Job: close the underside of a servo and support its circuit board. Take the seam with the case above as z = 0, x from the middle of the length, in mm.

The case is 65.8 × 30 outside, with a rebate 1 deep behind a 0.8 rim, and 4.7 channels in its corners at (±29.1, ±11.2). Four 2.5 mm screws pass up through these and clamp the whole housing; their heads are 4.8 across and 2.1 high, and must not stand out below.

The board is 1.2 thick with its underside at z = −1.3. It runs from x = −30.6 to 23.5 and is 24.6 wide, narrowing to 12.6 over the first 6.9. The motor's tabs come through it down to z = −2.5. A rubber grommet, 6 wide, crosses the seam at the −x end and presses the board down.

The tray leaves 9.7 mm of depth. Assemblers work by hand, so a cover that can go on wrongly will. Tools have no side cores.

A shallow tray moulded in PA6-GF30, 5.5 mm deep, covers all of this with a plain two-part tool. The floor is 1.5 mm thick and the walls 1.8 mm, which leaves 1.5 mm under the motor's tabs.

To make wrong fitting impossible, both ends are alike. The ledges for the board and the cut in the spigot for the grommet are repeated at the other end, so the cover fits either way round.

The spigot stands 0.9 mm into the case's rebate with 0.1 mm of play. Hollow 4.5 mm posts rise 3 mm above the seam, the last 2 mm of it in the corner channels, and guide the long screws.

The clamping force goes through solid corners. Outside, these are relieved by 1.7 mm, and the screw heads sit in 5.2 mm counterbores. The heads end 1.4 mm above the underside, so the servo can stand flat.

CAD program (CadQuery, mm):

```python
"""Bottom cover. Here z = 0 is its underside, so the seam with the case lies at z = 5.5."""

import cadquery as cq

LENGTH = 65.8
WIDTH = 30
CORNER_R = 1
BOTTOM_H = 5.5
DRAFT = 0.6
WALL, INSIDE_R = 1.8, 0.6  # walls, and the radius inside along the floor
RIM, REBATE, REBATE_R, SPIGOT_PLAY = 0.8, 1, 1.5, 0.1  # spigot joint with the case above
CASE_SCREW_X = 29.1
CASE_SCREW_Y = 11.2
CASE_SCREW_Z = 3.5
CASE_SCREW_HOLE = 2.7
CASE_SCREW_BORE = 5.2
CORNER_BOSS_R = 2.8
POST_D = 4.5
EDGE_R = 0.4
FLOOR_T, BOTTOM_POST_L = 1.5, 3
RELIEF_L, RELIEF_W, RELIEF_H, RELIEF_R = 7.1, 6.5, 1.7, 2.5
LEDGE_X, LEDGE_Y, LEDGE_L, LEDGE_T = 20, 3, 2.2, 1.2  # ledges under the board, alike at both ends: the cover fits either way round
BOARD_Z = 4.2
NOTCH_W = 6
SIDES = (1, -1)
CORNERS = [(a * CASE_SCREW_X, b * CASE_SCREW_Y) for a in SIDES for b in SIDES]


def level(z):
    return cq.Workplane("XY", origin=(0, 0, z))


def rounded(length, width, radius):
    return cq.Sketch().rect(length, width).vertices().fillet(radius)


def outline(z, inset=0.0, radius=CORNER_R):
    """The housing's plan at height z, drawn in all round."""
    return level(z).placeSketch(rounded(LENGTH - 2 * inset, WIDTH - 2 * inset, radius))


def discs(z, d, places):
    return level(z).pushPoints(places).circle(d / 2)


def corner_blocks(z, length, width, radius):
    """Four blocks that reach in from the corners by length and width."""
    return level(z).rarray(LENGTH, WIDTH, 2, 2).placeSketch(rounded(2 * length, 2 * width, radius))


def screw_corners(z):
    return corner_blocks(z, LENGTH / 2 - CASE_SCREW_X + CORNER_BOSS_R, WIDTH / 2 - CASE_SCREW_Y + CORNER_BOSS_R, CORNER_BOSS_R)


def make_bottom_cover():
    spigot_top = BOTTOM_H + REBATE - SPIGOT_PLAY
    spigot_h = spigot_top - BOTTOM_H
    cover = (
        outline(BOTTOM_H)
        .extrude(-BOTTOM_H, taper=DRAFT)
        .cut(corner_blocks(RELIEF_H, RELIEF_L, RELIEF_W, RELIEF_R).extrude(-RELIEF_H, taper=-DRAFT))
        .faces("<Z")
        .edges()
        .fillet(EDGE_R)
    )

    # Spigot, hollow, screw corners and ledges for the board
    cover = cover.union(outline(BOTTOM_H, RIM + SPIGOT_PLAY, REBATE_R).extrude(spigot_h))
    cover = cover.cut(outline(spigot_top, WALL).extrude(-spigot_h))
    hollow = (
        outline(BOTTOM_H, WALL)
        .extrude(FLOOR_T - BOTTOM_H, taper=DRAFT)
        .cut(
            corner_blocks(BOTTOM_H, RELIEF_L + FLOOR_T, RELIEF_W + FLOOR_T, RELIEF_R + FLOOR_T)
            .extrude(FLOOR_T - BOTTOM_H, taper=-DRAFT)
        )
    )
    cover = cover.cut(hollow).faces("|Z").faces(">Z[1]").edges().fillet(INSIDE_R)
    cover = cover.union(
        outline(BOTTOM_H, WALL - 0.4, REBATE_R)
        .extrude(spigot_h)
        .intersect(screw_corners(BOTTOM_H).extrude(spigot_h))
    )
    cover = cover.union(discs(spigot_top, POST_D, CORNERS).extrude(BOTTOM_H + BOTTOM_POST_L - spigot_top, taper=DRAFT))
    cover = cover.union(
        level(FLOOR_T)
        .rarray(2 * LEDGE_X, WIDTH - 2 * WALL - LEDGE_L + 0.5, 2, 2)
        .rect(LEDGE_T, LEDGE_L + 0.5)
        .extrude(BOARD_Z - FLOOR_T, taper=DRAFT)
    )
    cover = cover.union(
        level(FLOOR_T)
        .rarray(LENGTH - 2 * WALL - LEDGE_L + 0.5, 2 * LEDGE_Y, 2, 2)
        .rect(LEDGE_L + 0.5, LEDGE_T)
        .extrude(BOARD_Z - FLOOR_T, taper=DRAFT)
    )

    # the grommet's waist lies on the rim, at either end
    cover = cover.cut(
        level(BOTTOM_H)
        .pushPoints([(end * LENGTH / 2, 0) for end in SIDES])
        .box(4 * WALL, NOTCH_W + SPIGOT_PLAY, REBATE, centered=(True, True, False))
    )

    seat = CASE_SCREW_Z - RELIEF_H
    cover = cover.cut(discs(RELIEF_H, CASE_SCREW_BORE, CORNERS).extrude(seat))
    cover = cover.cut(discs(RELIEF_H, CASE_SCREW_HOLE, CORNERS).extrude(BOTTOM_H + BOTTOM_POST_L))
    return cover


result = make_bottom_cover()
```
